Design the top cover of a spectrophotometer's sample module, 1,000 a year for eight years. A lid slides on a separate deck let into this cover. x runs from the centreline, y rearward from the instrument's front, z above the bench.

- Top face at z = 331; sides at x = ±210; from the front cover (y = 38) to y = 480.
- Deck: 268 mm wide, 3 mm thick, centred on x = -12, ending at y = 435, flush. Its M3 screws stand 122 mm either side of its centre at y = 55, 160 and 265, and reach nuts in flanges at z = 325. Three 3 mm pegs at y = 420: centre and 110 mm either side.
- Compartment below: 224 mm wide, same centre, open back to y = 280.
- Side covers end in tongues at x = ±198 to ±200.2, up to z = 326.8.
- Rear panel: outer face y = 477, M3 nuts at x = ±110, z = 317.
- The open lid passes 0.5 mm above, to y = 480.
- Wiped with 70% ethanol.

Several neighbours meet in this cover, so most of its shape is seats and grooves. Injection-moulded PC-ABS gives them all in one shot, and 8,000 pieces carry the mould.

The skin is 3 mm thick, with a rim 6 mm deep. For the deck it steps down 3 mm instead of thinning: the recess is 268.6 mm wide and its floor is again 3 mm thick. The floor's underside lands at z = 325 on the flanges, so each deck screw clamps deck, cover and flange together. The compartment's opening runs out through the front edge.

Along each side two ribs, 1.6 mm thick and 2.8 mm apart, form a groove. It leaves 0.3 mm on either face of the tongue and 1.2 mm above it, for scatter in the height of the tall side covers.

Two tabs, 2.5 mm thick, hang behind the rear panel with 3.4 mm holes. All fixing is thus at the back or under the lid. Nothing rises above the top face, where the lid passes.

CAD program (FreeCAD, mm):

```python
"""Module top."""

import FreeCAD as App
import Part
from FreeCAD import Vector
import math

CLEAR = {2: 2.4, 3: 3.4, 4: 4.5}
HALF = 210
WALL, DRAFT, GAP = 3, 1, 0.3
BLEND_R = 0.8
SEAM = 38
MODULE_REAR = 480
TOP_EDGE = 6
RIM = 12
TOP_TABS, TAB_HOLE, TAB_T = (-110, 110), 14, 2.5
LID_X = -12
LID_HALF = 134
DECK_REAR = 435
LINER_HALF = 112
LINER_BACK = 280
DECK_SCREW_X, DECK_SCREW_Y = 122, (55, 160, 265)
DECK_SCREWS = [(s * DECK_SCREW_X, y) for s in (-1, 1) for y in DECK_SCREW_Y]
DECK_PEGS = [(x, 420) for x in (-110, 0, 110)]


def shifted(points, by):
    return [(x + by[0], y + by[1]) for x, y in points]


def block(x0, x1, y0, y1, z0, z1):
    return Part.makeBox(x1 - x0, y1 - y0, z1 - z0, Vector(x0, y0, z0))


def drill(shape, places, d, depth, way=Vector(0, 0, -1)):
    return shape.cut([Part.makeCylinder(d / 2, depth, Vector(*p), way) for p in places])


def tapered_block(x0, x1, y0, y1, z0, z1, taper):
    """A block whose four sides lean inwards by the taper towards z1."""
    d = (z1 - z0) * math.tan(math.radians(taper))
    # a wedge narrows along its y axis, so it is turned to stand upright
    wedge = Part.makeWedge(x0, z0, -y1, -y1 + d, x0 + d,
                           x1, z1, -y0, -y0 - d, x1 - d)
    return wedge.rotated(Vector(0, 0, 0), Vector(1, 0, 0), 90)


def blended(room, r=BLEND_R):
    """A moulding's hollow, with its inside corners rounded."""
    top = room.BoundBox.ZMax
    return room.makeFillet(r, [e for e in room.Edges if abs(e.CenterOfMass.z - top) < 0.01])


def top_cover(y0, y1, ends):
    """A top cover, its face at z = 0, with grooves for the side covers' tongues and tabs for the panels."""
    cover = tapered_block(-HALF, HALF, y0, y1, -TOP_EDGE, 0, DRAFT)
    cover = cover.makeFillet(2.5, [e for e in cover.Edges
                                   if abs(e.CenterOfMass.z) < 0.01 and e.CenterOfMass.y > SEAM + 5])
    cover = cover.cut(blended(block(-HALF + WALL, HALF - WALL, y0 + WALL, y1 - WALL, -TOP_EDGE, -WALL)))
    ribs = []
    for x in (s * (HALF - RIM + d) for s in (-1, 1) for d in (-1.1, 3.3)):
        ribs.append(block(x - 0.8, x + 0.8, y0 + 8, y1 - 8, -TOP_EDGE, -WALL))
    cover = cover.fuse(ribs)
    for y, out in ends:
        tabs = [block(x - 7, x + 7, min(y, y + out * TAB_T), max(y, y + out * TAB_T), -20, -TOP_EDGE)
                for x in TOP_TABS]
        cover = cover.fuse(tabs)
        cover = drill(cover, [(x, y + out * WALL, -TAB_HOLE) for x in TOP_TABS], CLEAR[3], WALL,
                      Vector(0, -out, 0))
    return cover.removeSplitter()


seat = LID_HALF + GAP
cover = top_cover(SEAM + GAP, MODULE_REAR, [(MODULE_REAR - WALL, 1)])
cover = cover.fuse(block(LID_X - seat - WALL, LID_X + seat + WALL, SEAM + 1, DECK_REAR + GAP + WALL, -TOP_EDGE, -WALL))
cover = cover.removeSplitter()
cover = cover.cut(block(LID_X - seat, LID_X + seat, 0, DECK_REAR + GAP, -WALL, 0))  # seat of the deck
cover = cover.cut(block(LID_X - LINER_HALF, LID_X + LINER_HALF, 0, LINER_BACK, -TOP_EDGE, 0))
cover = drill(cover, shifted(DECK_SCREWS, (LID_X, 0)), CLEAR[3], TOP_EDGE)
cover = drill(cover, shifted(DECK_PEGS, (LID_X, 0)), 3.2, TOP_EDGE)

result = cover.removeSplitter()
Part.show(result)
```
